Behind a servo motor's housing, and to the same 193 × 188 mm outline with a flute at each corner for the mounting screws, this shield carries the rear bearing, the brake, the encoder and the cable socket, and keeps water out to IP65. From its front joint face: a 180 mm housing spigot enters 7 mm, with M6 threads at ±84, ±52.4 mm and a 4 mm dowel that stands 6 mm out, 92 mm to the brake plug's side and 18.5 mm above the axis; a 120 mm brake with four M6 threads on a 94 mm circle ends at 50 mm, where a 62 × 16 mm bearing begins whose outer ring the brake must clamp; the encoder's three M3 feet stand at 70 mm on a 90 mm circle, and the earth lead's lug needs an M5 screw, also at 70 mm; and on top, centred at 75 mm, sits a socket with M4 screws at ±22, ±9 mm outside its O-ring and a 22 mm way for leads. A 33 × 14 mm lead duct, 73.5 mm below the axis, and the brake's plug, 71 mm to one side, must reach the rear, which a cover with a 180 mm spigot and M5 screws at ±52.5, ±84.5 mm closes; loads are 280 N radial, 550 N axial and 60 Nm, for 4,000 a year.

Two rooms back to back with a bearing wall between them suit a die casting in A380. The parting line lies at the wall's rear face, 55 mm in, so each room is cored from its own end and the sides fall away by 0.55° both ways.

- **Bearing:** its seat is 15.85 mm deep, so the ring stands 0.15 mm out and the brake always clamps it against the lip behind.
- **Wall:** 4.85 mm round the bearing and 3.5 mm further out, stiffened by six ribs, with windows for duct and plug.
- **Corner screws:** eight pockets are cored from both ends down to webs, 5 mm for the housing's M6 and 7 mm for the cover's M5 threads. Long screws thus need no long drilled holes.
- **Socket:** the top is milled level at 93.2 mm. Its M4 holes lie outside the O-ring, so they are blind, in cast lands.
- **Opening:** pry notches at the joint let it be levered off.

The model, in CadQuery:

```python
"""Rear shield."""

from math import acos, atan2, copysign, cos, degrees, dist, radians, sin, sqrt, tan
import cadquery as cq

BODY_W, BODY_H, BOW_R = 193, 188, 500
FLUTE_R, RIDGE_R, SHOULDER_R = 14, 3, 8
REAR_AT = 186
END_AT = 295
MOUNT_PCD = 215
FACE_D = 240
FLUTE = round(MOUNT_PCD / 2 * cos(radians(45))) - FLUTE_R
CAST_STOCK = 0.6
RIB_T = 3.5
REAR_DOWEL = (-92, 18.5)
DOWEL_CLEAR = 4.2
DOWEL_DEPTH = 7
REAR_PILOT_D = 180
REAR_PILOT_L = 7
REAR_L = END_AT - REAR_AT
REAR_EDGE_R = 1.5
PARTING_AT, REAR_DRAFT = 241, 0.55  # the sides fall away both ways from the die's parting line
CORE_DRAFT = 1.1
PAD_H = 93.2  # behind the parting line the top is milled level for the socket
NOTCH_W, NOTCH_L, NOTCH_DEPTH = 10, 2, 3
REAR_SCREW, REAR_SCREW_SINK, COVER_SCREW, COVER_SCREW_SINK = (84, 52.4), 60, (52.5, 84.5), 49  # each at the floor of a pocket
REAR_BEARING, REAR_BEARING_AT, REAR_LIP_D, REAR_BOSS_D, BOSS_AT = (30, 62, 16), 236, 55, 72, 256  # 6206
NIP = 0.15  # the outer ring, 0.12 narrower at worst, stands this far out of its seat, so that the brake body always clamps it
WALL_RIBS, WALL_RIB_R, WALL_RIB_H, BRAKE_RING_D, WALL_RIM_T = 6, 61, 11, 126, 3.5
SIDE_WEB, TOP_WEB, EAR_WALL, EAR_DRAFT = 5, 7, 2.2, 1.3
EAR_BACK = (0, 0, -REAR_PILOT_D / 2 - EAR_WALL)  # the pockets follow the sealing bores, a wall away
TOP_EAR = [(*COVER_SCREW, 6.6), (30.2, 89.5, 2.1), EAR_BACK, (55.8, 77.9, 3.3)]  # the circles that a cored pocket wraps
SIDE_EAR = [(*REAR_SCREW, 6.8), (77.9, 55.8, 3.3), EAR_BACK, (91.3, 25.2, 2.4)]
LAND_W, LAND_H, LAND_DEPTH, M6_CLEAR = 8.4, 9, 12.5, 6.6  # the lands keep the socket's threads blind toward the sealed room
LAND_CORE, LAND_CORE_D, LAND_CORE_L = (22.8, 83.8), 3.6, 9.5
LEAD_HOLE_D = 22
EARTH_R, EARTH_ANGLE, SMALL_BOSS_D = 71, -15, 9.6
WINDOW_PLAY, BRAKE_WINDOW = 1, (12, 15)  # ways through the wall for the lead duct and the brake's plug
COVER_PILOT_D = REAR_PILOT_D
COVER_PILOT_L = 7
DUCT_Y = -73.5
DUCT_WALL = 1.6
HEADER_H = 11
POWER_HEADER_W = 19
SENSOR_HEADER_W = 9
CLIP_AT = REAR_BEARING_AT + REAR_BEARING[2]
BRAKE_D = 120
BRAKE_PCD = 94
BRAKE_PILOT_L = 3
BRAKE_PLUG_R = 71
BRAKE_PLUG_ANGLE = 180
ENCODER_PCD = 90
ENCODER_ANGLES = (30, 150, 270)
SOCKET_AT = 261
FOOT_SCREW = (22, 9)


def polar(r, angle):
    return r * cos(radians(angle)), r * sin(radians(angle))


def corners(x, y):
    return [(x, y), (-x, y), (-x, -y), (x, -y)]


def lean(depth, angle):
    return depth * tan(radians(angle))


REAR_SCREWS = corners(*REAR_SCREW)
BRAKE_SCREWS = corners(*polar(BRAKE_PCD / 2, 45))
COVER_SCREWS = corners(*COVER_SCREW)
EARTH = polar(EARTH_R, EARTH_ANGLE)
ENCODER_SCREWS = [polar(ENCODER_PCD / 2, a) for a in ENCODER_ANGLES]
FOOT_SCREWS = corners(*FOOT_SCREW)


def level(z):
    """The workplane at height z."""
    return cq.Workplane("XY", origin=(0, 0, z))


def revolved(points):
    """Half a section, (radius, z), revolved about z; a third number rounds that corner."""
    sketch = cq.Sketch().polygon([p[:2] for p in points + points[:1]])
    for x, y, r in (p for p in points if len(p) == 3):
        sketch = sketch.reset().vertices(cq.selectors.NearestToPointSelector((x, y, 0))).fillet(r)
    return cq.Workplane("XZ").placeSketch(sketch.reset()).revolve(360, (0, 0, 0), (0, 1, 0))


def rounded_rect(width, height, r):
    return cq.Sketch().rect(width, height).vertices().fillet(r).reset()


def body_outline():
    """The body's section, flat above and below, bowed at the sides, with a flute behind each mounting hole."""
    x, y = BODY_W / 2 - BOW_R + sqrt(BOW_R**2 - FLUTE**2), BODY_H / 2
    end = FLUTE + FLUTE_R
    mid = end - FLUTE_R * cos(radians(45))
    wire = (
        cq.Workplane("XY")
        .moveTo(x, -FLUTE)
        .threePointArc((BODY_W / 2, 0), (x, FLUTE))
        .lineTo(end, FLUTE)
        .threePointArc((mid, mid), (FLUTE, end))
        .lineTo(FLUTE, y)
        .lineTo(-FLUTE, y)
        .lineTo(-FLUTE, end)
        .threePointArc((-mid, mid), (-end, FLUTE))
        .lineTo(-x, FLUTE)
        .threePointArc((-BODY_W / 2, 0), (-x, -FLUTE))
        .lineTo(-end, -FLUTE)
        .threePointArc((-mid, -mid), (-FLUTE, -end))
        .lineTo(-FLUTE, -y)
        .lineTo(FLUTE, -y)
        .lineTo(FLUTE, -end)
        .threePointArc((mid, -mid), (end, -FLUTE))
        .close()
        .val()
    )
    return (
        cq.Sketch()
        .face(wire)
        .vertices(">Y or <Y")
        .fillet(RIDGE_R)
        .reset()
        .vertices(">X or <X")
        .fillet(SHOULDER_R)
        .reset()
    )


def round_about(circles, z):
    """The outline, at height z, of a band round circles (x, y, radius) that are listed anticlockwise; one with a negative radius presses on it from outside."""
    pairs = list(zip(circles, circles[1:] + circles[:1]))
    normals = [degrees(atan2(b[1] - a[1], b[0] - a[0]) - acos((a[2] - b[2]) / dist(a[:2], b[:2]))) for a, b in pairs]

    def rim(circle, angle):
        dx, dy = polar(circle[2], angle)
        return circle[0] + dx, circle[1] + dy

    band = level(z).moveTo(*rim(circles[0], normals[-1]))
    for (a, b), before, normal in zip(pairs, normals[-1:] + normals, normals):
        middle = before + (normal - before) % copysign(360, a[2]) / 2
        band = band.threePointArc(rim(a, middle), rim(a, normal)).lineTo(*rim(b, normal))
    return band.close()


def in_four_corners(circles):
    """The same circles in each quarter, still anticlockwise."""
    return [[(sx * x, sy * y, r) for x, y, r in circles][::sx * sy] for sx, sy in corners(1, 1)]


def drilled(d, depth, angle=140):
    """A blind hole that enters at z = 0 and runs toward +z."""
    return revolved([(0, 0), (d / 2, 0), (d / 2, depth), (0, depth + d / 2 / tan(radians(angle / 2)))])


def blind_hole(drill, depth, thread=0, thread_depth=0):
    """A drilled hole toward +z, with its thread drawn at the major diameter."""
    hole = drilled(drill, depth)
    if thread:
        hole = hole.union(cq.Workplane("XY").circle(thread / 2).extrude(thread_depth))
    return hole


def placed(tool, workplane, points):
    """The tool at each of the points on a workplane."""
    return workplane.pushPoints(points).eachpoint(lambda loc: tool.val().moved(loc), True)


WALL_Z, PARTING_Z, BOSS_Z, SOCKET_Z = (station - REAR_AT for station in (REAR_BEARING_AT + NIP, PARTING_AT, BOSS_AT, SOCKET_AT))
LIP_Z = CLIP_AT - REAR_AT
REGISTER = [(REAR_PILOT_D / 2 + 0.6, 0), (REAR_PILOT_D / 2, 1.5), (REAR_PILOT_D / 2, REAR_PILOT_L + 0.5), (REAR_PILOT_D / 2 - 1.5, REAR_PILOT_L + 2)]
REAR_BORES = [(BRAKE_D / 2 + 0.5, WALL_Z - BRAKE_PILOT_L), (BRAKE_D / 2, WALL_Z - BRAKE_PILOT_L + 0.5), (BRAKE_D / 2, WALL_Z), (REAR_BEARING[1] / 2 + 0.6, WALL_Z), (REAR_BEARING[1] / 2, WALL_Z + 0.6),
              (REAR_BEARING[1] / 2, LIP_Z), (REAR_LIP_D / 2, LIP_Z), (REAR_LIP_D / 2, BOSS_Z + 1)]
COVER_SEAT = [(COVER_PILOT_D / 2 + 0.6, REAR_L), (COVER_PILOT_D / 2, REAR_L - 1.5), (COVER_PILOT_D / 2, REAR_L - COVER_PILOT_L - 0.5), (COVER_PILOT_D / 2 - 1.5, REAR_L - COVER_PILOT_L - 2)]
BOSSES_R = EARTH_R + SMALL_BOSS_D / 2 + 1  # the bosses within it are faced
M3_HOLE, M4_HOLE, M5_HOLE = (2.5, 9, 3, 7), (3.3, 9.5, 4, 8.2), (4.2, 13, 5, 10.5)  # drill, its depth, thread, its depth
DUCT_W, DUCT_H = POWER_HEADER_W + SENSOR_HEADER_W + 3 * DUCT_WALL, HEADER_H + 2 * DUCT_WALL


def rear_shield_casting():
    s, ring_from, rim = CAST_STOCK, WALL_Z - BRAKE_PILOT_L, PARTING_Z - WALL_RIM_T
    brake_room, lead_room = REAR_PILOT_D / 2 - 0.3, COVER_PILOT_D / 2 - 0.3
    outline = body_outline()
    casting = (
        level(PARTING_Z)
        .placeSketch(outline)
        .extrude(REAR_L - PARTING_Z + s, taper=REAR_DRAFT)
        .faces(">Z")
        .edges()
        .fillet(REAR_EDGE_R)
    )
    casting = casting.union(level(PARTING_Z).placeSketch(outline).extrude(-PARTING_Z - s, taper=REAR_DRAFT))
    # Brake room, with the brake's pilot and the bearing's seat
    casting = casting.cut(revolved([
        (0, -1), (brake_room, -1), (brake_room - lean(rim, CORE_DRAFT), rim, 1), (BRAKE_RING_D / 2 + 0.4, rim, 1), (BRAKE_RING_D / 2, ring_from, 1),
        (BRAKE_D / 2 - 0.3, ring_from), (BRAKE_D / 2 - 0.7, WALL_Z - s, 0.8), (REAR_BEARING[1] / 2 - 0.3, WALL_Z - s), (REAR_BEARING[1] / 2 - 1, LIP_Z - s, 1),
        (REAR_LIP_D / 2 - 0.3, LIP_Z - s), (REAR_LIP_D / 2 - 0.8, BOSS_Z + 1), (0, BOSS_Z + 1)]))
    # Connection room, round the bearing boss
    casting = casting.cut(revolved([
        (0, REAR_L + 1), (lead_room, REAR_L + 1), (lead_room - lean(REAR_L - PARTING_Z, CORE_DRAFT), PARTING_Z, 1), (REAR_BOSS_D / 2 + 0.7, PARTING_Z, 2),
        (REAR_BOSS_D / 2, BOSS_Z + s), (0, BOSS_Z + s)]))
    # Ribs on the wall; bosses for encoder and earth; lands under the socket's screws
    casting = casting.union(
        level(PARTING_Z - 1)
        .polarArray((REAR_BOSS_D / 2 + WALL_RIB_R - 3) / 2, ENCODER_ANGLES[0], 360, WALL_RIBS)
        .rect(WALL_RIB_R - REAR_BOSS_D / 2 + 3, RIB_T + 1)
        .extrude(WALL_RIB_H + 1, taper=2.5)
    )
    casting = casting.union(
        level(PARTING_Z - 1)
        .pushPoints([*ENCODER_SCREWS, EARTH])
        .circle(SMALL_BOSS_D / 2)
        .extrude(BOSS_Z + s - PARTING_Z + 1, taper=1.5)
    )
    casting = casting.union(
        level(PARTING_Z - 1)
        .pushPoints([(side * FOOT_SCREW[0], PAD_H - LAND_DEPTH + LAND_H / 2) for side in (1, -1)])
        .placeSketch(rounded_rect(LAND_W, LAND_H, 1.5))
        .extrude(SOCKET_Z + FOOT_SCREW[1] + 5 - PARTING_Z, taper=CORE_DRAFT)
    )
    # A pin cores out each land's root, where it meets wall and ear
    casting = casting.cut(
        level(rim - 1)
        .pushPoints([(side * LAND_CORE[0], LAND_CORE[1]) for side in (1, -1)])
        .circle(LAND_CORE_D / 2)
        .extrude(LAND_CORE_L + 1, taper=2)
    )
    # Windows for the lead duct and the brake's plug, wider toward the side that they come from
    for place, size in (((0, DUCT_Y), (DUCT_W + 2 * WINDOW_PLAY, DUCT_H + 2 * WINDOW_PLAY)), (polar(BRAKE_PLUG_R, BRAKE_PLUG_ANGLE), BRAKE_WINDOW)):
        casting = casting.cut(
            level(PARTING_Z)
            .pushPoints([place])
            .placeSketch(rounded_rect(*size, 3))
            .extrude(-WALL_RIM_T - 0.2, taper=-6)
        )
    # The eight ears are cored out from both ends, down to a web for a screw: the shield's at the sides, the cover's above and below
    for ear, sink, web in ((TOP_EAR, COVER_SCREW_SINK, TOP_WEB), (SIDE_EAR, REAR_SCREW_SINK, SIDE_WEB)):
        for circles in in_four_corners(ear):
            casting = casting.cut(round_about(circles, -s).extrude(REAR_L - sink - web + s, taper=EAR_DRAFT))
            casting = casting.cut(round_about(circles, REAR_L + s).extrude(-sink - s, taper=EAR_DRAFT))
    # Pry notches at the joint
    return casting.cut(
        level(-s)
        .pushPoints([(BODY_W / 2, 0), (-BODY_W / 2, 0)])
        .rect(2 * NOTCH_DEPTH, NOTCH_W)
        .extrude(NOTCH_L + s, taper=6)
    )


shield = (
    rear_shield_casting()
    .cut(level(0).circle(FACE_D / 2).extrude(-1))
    .cut(revolved(REGISTER + [(0, REGISTER[-1][1]), (0, 0)]))
    .cut(revolved(REAR_BORES + [(0, REAR_BORES[-1][1]), (0, REAR_BORES[0][1])]))
    .cut(revolved([(FACE_D / 2, REAR_L + 1), (FACE_D / 2, REAR_L)] + COVER_SEAT + [(BOSSES_R, COVER_SEAT[-1][1]), (BOSSES_R, BOSS_Z), (0, BOSS_Z), (0, REAR_L + 1)]))
)
# Level pad for the socket, and the way for the leads
socket = cq.Workplane("XZ", origin=(0, PAD_H, SOCKET_Z))
shield = (
    shield
    .cut(cq.Workplane("XY").box(BODY_W, 2, REAR_L, centered=(True, False, False)).translate((0, PAD_H, PARTING_Z + 1)))
    .cut(cq.Workplane("XZ", origin=(0, PAD_H, SOCKET_Z)).circle(LEAD_HOLE_D / 2).extrude(12))
    .cut(placed(blind_hole(*M4_HOLE), socket, FOOT_SCREWS))
    .cut(level(REAR_L).pushPoints(REAR_SCREWS).circle(M6_CLEAR / 2).extrude(-REAR_SCREW_SINK - SIDE_WEB))
    .cut(level(REAR_L).pushPoints(COVER_SCREWS).circle(M5_HOLE[2] / 2).extrude(-COVER_SCREW_SINK - TOP_WEB))
    .cut(level(WALL_Z).pushPoints(BRAKE_SCREWS).circle(M6_CLEAR / 2).extrude(PARTING_Z - WALL_Z))
)
for places, hole in ((ENCODER_SCREWS, M3_HOLE), ([EARTH], M5_HOLE)):
    shield = shield.cut(placed(blind_hole(*hole).rotate((0, 0, 0), (1, 0, 0), 180), level(BOSS_Z), places))
shield = shield.cut(placed(blind_hole(DOWEL_CLEAR, DOWEL_DEPTH), level(0), [REAR_DOWEL]))

result = shield
```
